This shaft takes the torque of a small gear motor forward to a gear that turns a fuel-cap gripper.

Distances are behind (−) or ahead (+) of the rear face of the plate that holds the front bearing:
- Bearing 6901, 12 mm bore, 0 to +6.
- Gear: 12.04 mm bore with a 3 mm key, −18 to 0. It must be stopped from moving rearward.
- Gear cover: a 23 mm hole round the shaft, −24 to −21.
- Jaw coupling: 25 mm across, 12 mm bore with a 3 mm key. Its front hub is 11 mm long and ends at −141. It is the only other support.
- Torque: 3.8 N m in use, 7.5 N m peak. The gear's pitch diameter is 45 mm.
- The robot's wrist carries this weight. 100 a year.

With one bearing and a coupling for support, the question is how much side load reaches the coupling. At 7.5 N m the teeth push with 7.5 / 0.0225 / cos 20° = 355 N. The teeth are 9 mm from the bearing's middle and the coupling is 161 mm away, so it sees only about 20 N. A second bearing is not needed.

The shaft is 7075, because it hangs on the wrist. At the 12 mm ends a 1.8 mm deep keyway leaves about 10.2 mm, where 7.5 N m gives 36 MPa of shear.

Between the ends it is 22 mm, which makes both shoulders and still passes the cover's hole. The bearing's seat is 0.01 mm over size for a press fit; the coupling's end is 0.02 mm under, so that the hub slides on. It is turned from bar, with each end in a collet, and the two keyways are milled.

CAD program (FreeCAD, mm):

```python
"""Cap shaft. z runs forward, and the rear face of the front bearing's plate is at z = 302."""

import FreeCAD as App
import Part
from FreeCAD import Vector

X = Vector(1, 0, 0)
Z = Vector(0, 0, 1)
KEY_L = 10


def key_frame(shaft, key, z):
    """A key's underside: it lies along the shaft, 0.6 of its height deep, on the +x side."""
    return Vector(shaft / 2 - 0.6 * key, 0, z)


CAN_END = 122
COUPLING_L = 34
COUPLING_HUB = 11
SHAFT_D = 22
JOURNAL = 12
CAP_PRESS = 0.01
GEAR_W = 8
GEAR_HUB = 8
GEAR_KEY = 3
CROSS_Z = 302
GEAR_Z = CROSS_Z - 2 - GEAR_W - GEAR_HUB
COUPLING_Z = CAN_END + 5
COUPLING_END = COUPLING_Z + COUPLING_L
COUPLING_KEY_AT = key_frame(JOURNAL, GEAR_KEY, COUPLING_END - COUPLING_HUB / 2)
GEAR_KEY_AT = key_frame(JOURNAL, GEAR_KEY, GEAR_Z + 9)


def key_seat(place=GEAR_KEY_AT):
    r = GEAR_KEY / 2
    h = KEY_L / 2 - r
    a, b = place + Vector(0, -r, -h), place + Vector(0, -r, h)
    c, d = place + Vector(0, r, h), place + Vector(0, r, -h)
    seat = Part.Wire([
        Part.LineSegment(a, b).toShape(),
        Part.Arc(b, place + Vector(0, 0, KEY_L / 2), c).toShape(),
        Part.LineSegment(c, d).toShape(),
        Part.Arc(d, place - Vector(0, 0, KEY_L / 2), a).toShape(),
    ])
    return Part.Face(seat)


def make_cap_shaft():
    stub, rear, journal = JOURNAL / 2 - 0.01, COUPLING_END - COUPLING_HUB - 1, (JOURNAL + CAP_PRESS) / 2
    shoulder, front = COUPLING_END + 1, CROSS_Z + 7
    corners = [
        (0, rear),
        (stub - 0.5, rear),
        (stub, rear + 0.5),
        (stub, shoulder),
        (SHAFT_D / 2 - 1, shoulder),
        (SHAFT_D / 2, shoulder + 1),
        (SHAFT_D / 2, GEAR_Z - 0.5),
        (SHAFT_D / 2 - 0.5, GEAR_Z),
        (journal, GEAR_Z),
        (journal, front - 0.5),
        (journal - 0.5, front),
        (0, front),
        (0, rear),
    ]
    section = Part.Face(Part.makePolygon([Vector(u, 0, v) for u, v in corners]))
    shaft = section.revolve(Vector(0, 0, 0), Z, 360)
    for place in (COUPLING_KEY_AT, GEAR_KEY_AT):
        shaft = shaft.cut(key_seat(place).extrude(X * GEAR_KEY))
    return shaft


result = make_cap_shaft()
Part.show(result)
```
